The moving closure of a transformer's pressure relief valve carries a 12 x 1.5 mm O-ring into its seat, opens between 34 and 69 kPa, and is also pulled by hand with up to 14 N. Its datum is the valve housing's front face, 19 mm across, with a mouth of 15.5 mm that narrows at 30° to the axis into a 14 mm throat; the O-ring seals there at about 14.6 mm diameter. From behind, a 4 mm stem with an M4 thread ends 1 mm short of the datum and pulls with 10 N; in front, a rain cap with an M5 thread 14.5 mm deep begins 3 mm out, the lift is 4 mm, and 400 a year go outdoors.

Opening pressure is the spring's pull over the sealed area: 10 / 167 = 0.060 MPa, inside the band. It only stays there if the rubber is pressed equally each time, so metal has to end the closing.

An 18 mm flange, 3 mm thick, stops on the housing's face. Behind it the O-ring lies in a groove 12 mm at its base, where the cone squeezes it by about 17%. The groove is 1.85 mm wide, which leaves room for the displaced rubber. A 13.4 mm lip keeps the ring from being dragged off. It has 0.3 mm of play on each side in the throat.

The stem screws into a 7 mm pilot. Its hole is blind, so no gas leaks along the thread. The cap screws onto an M5 tip, relieved at its root so that it seats on the flange.

I turn it from brass, which doesn't rust, with stop face, groove and stem thread in one chucking.

The model, in CadQuery:

```python
"""Relief valve head. Carries the O-ring into the seat; its flange stops on the body, and the cap screws on its tip."""

import math
import cadquery as cq


def tan(degrees):
    return math.tan(math.radians(degrees))


def tap_drill(d):
    return math.ceil(round(10 * (d - PITCH[d]), 3)) / 10


PITCH = {4: 0.7, 5: 0.8, 6: 1, 8: 1.25, 10: 1.5, 12: 1.75, 12.7: 25.4 / 13, 16.66: 25.4 / 19, 20: 2.5, 22: 1.5, 24: 1.5, 30: 2}  # of the threads, by diameter
VALVE_RING = (12, 1.5)
VALVE_GROOVE = 1.85
VALVE_PILOT, VALVE_LIP, VALVE_HEAD, VALVE_TIP = (7, 7), (13.4, 3), (18, 3), (5, 13)  # diameter and length
VALVE_TIP_RELIEF = (3.8, 2)
VALVE_STEM_D = 4
VALVE_STEM_IN = 6
HEAD_THREAD_L = VALVE_STEM_IN + 1.5


def blind_thread(d, length):
    """The room of a tapped hole that runs up from z = 0 and ends in the drill's point."""
    core, drilled = tap_drill(d) / 2, length + 2 * PITCH[d]
    return (
        cq.Workplane("XZ")
        .polyline([(0, 0), (d / 2, 0), (d / 2, length), (core, length), (core, drilled), (0, drilled + core / tan(59))])
        .close()
        .revolve(360, (0, 0, 0), (0, 1, 0))
    )


head = (
    cq.Workplane("XY", origin=(0, 0, -VALVE_PILOT[1]))
    .circle(VALVE_PILOT[0] / 2).extrude(VALVE_PILOT[1] - VALVE_LIP[1])
    .faces(">Z").workplane().circle(VALVE_LIP[0] / 2).extrude(VALVE_LIP[1] - VALVE_GROOVE)
    .faces(">Z").workplane().circle(VALVE_RING[0] / 2).extrude(VALVE_GROOVE)
    .faces(">Z").workplane().circle(VALVE_HEAD[0] / 2).extrude(VALVE_HEAD[1])
    .faces(">Z").workplane().circle(VALVE_TIP_RELIEF[0] / 2).extrude(VALVE_TIP_RELIEF[1])
    .faces(">Z").workplane().circle(VALVE_TIP[0] / 2).extrude(VALVE_TIP[1] - VALVE_TIP_RELIEF[1])
)
head = head.faces("<Z or >Z").edges().chamfer(0.7)
head = head.edges(cq.selectors.RadiusNthSelector(-2)).edges("<Z").chamfer(0.5)
head = head.cut(blind_thread(VALVE_STEM_D, HEAD_THREAD_L).translate((0, 0, -VALVE_PILOT[1])))

result = head
```
